A gas regulator grips its cylinder valve with six balls. This sliding ring holds them in and frees them when lifted. Heights are from 0.5 mm below the socket's mouth.

- Socket: 42 mm outside, up to 29 mm; above it the body is 52 mm. Two pads stand out from the body, and the lifted ring must clear both. The knob's starts at 29 mm and is there 18 mm wide and 26.3 mm from the axis. The outlet's starts at 37.4 mm, over the next ball clockwise from the knob; it is 17 mm wide there, with lower corners of 8 mm radius, and reaches 31 mm from the axis. From 29.4 mm outward it carries the outlet's round seat, which comes down to 36.6 mm and must be cleared too.
- Balls: 5 mm, at 10.5 mm height, every 60°. Locked, their centres are at 18.9 mm radius; released, they need at least 20.2 mm.
- A snap ring, 45 mm across, carries the ring from below at 4.2 mm.
- Six keys on the socket, midway between the balls, 2.6 mm wide, reach 23.2 mm radius and start at 18 mm height. They guide the ring and stop it after 5 mm.
- A spring, 52 mm outside and 47 mm inside, presses down at 9.3 mm with 18 to 25 N.
- A knob's skirt, 14 mm in radius, has its axis at 44.5 mm, pointing 6° clockwise from a ball's, seen from above. It spans 30 to 34.5 mm from the socket's axis and must block the ring except at OFF.
- Fault load: about 100 N outward per ball.
- Gloved fingers, outdoors; 300,000 a year.

The ring slides on the socket and the balls without upkeep, so it is acetal, injection moulded and parted at the flange.

Inside, a 23.2 mm radius gives the balls room when the ring is up. A ramp 2 mm high drives them in again as it drops, to a locking band of 21.55 mm radius. The band runs on up to 22.5 mm height, where six pads, each cut by a keyway, slide on the socket; 14 mm of guide limits tipping. Six feet rest on the snap ring.

A flange of 37 mm radius stands 8 mm proud of the sleeve for the fingers. The sleeve covers the spring. On the knob's side it bulges out to 34 mm, so that its edge comes under the skirt; there it is hollowed to 14.4 mm radius, leaving 0.4 mm.

At 100 N a ball may dent the acetal, so the lock must be tested at that load.

The part in CadQuery (millimetres):

```python
"""Locking ring."""

from math import radians, sqrt, tan
import cadquery as cq

WALL = 2
BALLS = 6
BALL_D = 5
BALL_Z = 10.5
BALL_R = 18.9
SNAP_T = 1.5
SNAP_Z = 2.7
KNOB_ANGLE = 54
KNOB_Z = 44.5
RING_R, RING_TOP, FLANGE_R, FLANGE_Z, FLANGE_TOP, SKIRT_R = 29, 30, 37, 6.9, 9.3, 26.7
BULGE_R, BULGE_AT, RISE_FROM, RISE_ANGLE = 12, 22, 10.5, 16  # the top edge rises toward the knob
RIB_R = 21.2
RELEASE_R = 23.2
CAM_LAND = 2
CAM_RAMP = 2
BALL_SLACK = 0.15
GUIDE_TOP, KEY_W, KEYWAY_Z, KEY_DRAFT, KNOB_GAP = 22.5, 2.6, 13, 0.6, 0.4  # the ring's long guide, and the socket's six keys that run in it
KNOB_R = 14


def outline(*corners):
    """A sketch through corners (u, v), or (u, v, radius) where they are rounded."""
    points = [c[:2] for c in corners]
    sketch = cq.Sketch().polygon(points + points[:1])
    for u, v, radius in [c for c in corners if len(c) == 3]:
        sketch = sketch.vertices(cq.selectors.NearestToPointSelector((u, v, 0))).fillet(radius).reset()
    return sketch


def sleeve(radius, bulge, height, angle):
    """The ring with its bulge under the knob, toward -y; its sides lean in by the angle."""
    blend = 2
    # Centre of the blend between ring and bulge
    y = ((bulge + blend) ** 2 - (radius + blend) ** 2 - BULGE_AT**2) / (2 * BULGE_AT)
    x = sqrt((radius + blend) ** 2 - y**2)
    sections = []
    for z in (0, height):
        lean = z * tan(radians(angle))
        r, b = radius - lean, bulge - lean
        on_ring, on_bulge = r / (radius + blend), b / (bulge + blend)
        ring_x, ring_y = x * on_ring, y * on_ring
        bulge_x, bulge_y = x * on_bulge, (y + BULGE_AT) * on_bulge - BULGE_AT
        sections.append(
            cq.Workplane("XY", origin=(0, 0, FLANGE_TOP + z))
            .moveTo(-ring_x, ring_y)
            .threePointArc((0, r), (ring_x, ring_y))
            .tangentArcPoint((bulge_x, bulge_y), relative=False)
            .threePointArc((0, -BULGE_AT - b), (-bulge_x, bulge_y))
            .tangentArcPoint((-ring_x, ring_y), relative=False)
            .close()
            .val()
        )
    return cq.Workplane(obj=cq.Solid.makeLoft(sections, True))


cam_r, land_z, rest_z = BALL_R + BALL_D / 2 + BALL_SLACK, BALL_Z - CAM_LAND, SNAP_Z + SNAP_T

top = (
    cq.Workplane("YZ")
    .placeSketch(outline((40, RING_TOP), (-RISE_FROM, RING_TOP, 20), (-RISE_FROM - 30, RING_TOP + 30 * tan(radians(RISE_ANGLE))), (-40, 50), (40, 50)))
    .extrude(FLANGE_R, both=True)
)

seat_r, front = KNOB_R + KNOB_GAP, BULGE_AT + BULGE_R  # seat of the knob's interlock skirt, with a lead-in for its plate
seat = (
    cq.Workplane("YZ", origin=(0, 0, KNOB_Z))
    .polyline([(-20, 0), (-20, seat_r), (-front + 0.8, seat_r), (-front, seat_r + 0.8), (-front, 0)])
    .close()
    .revolve(360, (0, 0, 0), (1, 0, 0))
)

ring = (
    sleeve(RING_R + 0.15, BULGE_R, RING_TOP, 0.7)
    .cut(sleeve(RING_R - 2.15, BULGE_R - 2, RING_TOP, -0.6))
    .cut(top)
    .cut(seat)
    .rotate((0, 0, 0), (0, 0, 1), KNOB_ANGLE)
)

# Flange; inside it the release room, the ramp, and the locking band that runs on up as the guide
flange = (
    cq.Workplane("XZ")
    .placeSketch(outline((RELEASE_R + 0.1, 0), (SKIRT_R - 0.1, 0, 0.5), (SKIRT_R + 0.1, FLANGE_Z, 0.5), (FLANGE_R - 0.1, FLANGE_Z, 0.6), (FLANGE_R, FLANGE_Z + 1),
                         (FLANGE_R - 0.1, FLANGE_TOP, 1), (RELEASE_R + 0.1, FLANGE_TOP), (RELEASE_R - 0.05, GUIDE_TOP), (cam_r + 0.15, GUIDE_TOP), (cam_r, land_z), (RELEASE_R, land_z - CAM_RAMP)))
    .revolve(360, (0, 0, 0), (0, 1, 0))
)
ring = ring.union(flange)

# Between the balls: feet that rest on the snap ring, pads that run on the socket, and keyways
foot = (
    cq.Workplane("XZ")
    .polyline([(RIB_R + 0.05, rest_z), (RELEASE_R + 1, rest_z), (RELEASE_R + 1, land_z), (RIB_R, land_z)])
    .close()
    .extrude(1, both=True)
)
pad = (
    cq.Workplane("XZ")
    .polyline([(RIB_R, land_z), (cam_r + 0.5, land_z), (cam_r + 0.5, GUIDE_TOP), (RIB_R + 0.13, GUIDE_TOP)])
    .close()
    .extrude(KEY_W / 2 + WALL, both=True)
)
key_low = (KEY_W + 0.1) / 2
key_high = key_low + (GUIDE_TOP - KEYWAY_Z + 1) * tan(radians(KEY_DRAFT))
keyway = (
    cq.Workplane("YZ", origin=(RIB_R - 1, 0, 0))
    .polyline([(-key_low, KEYWAY_Z), (key_low, KEYWAY_Z), (key_high, GUIDE_TOP + 1), (-key_high, GUIDE_TOP + 1)])
    .close()
    .extrude(RELEASE_R - RIB_R + 2)
)
for angle in range(0, 360, 360 // BALLS):
    ring = ring.union(foot.rotate((0, 0, 0), (0, 0, 1), angle))
    ring = ring.union(pad.rotate((0, 0, 0), (0, 0, 1), angle))
    ring = ring.cut(keyway.rotate((0, 0, 0), (0, 0, 1), angle))

result = ring
```
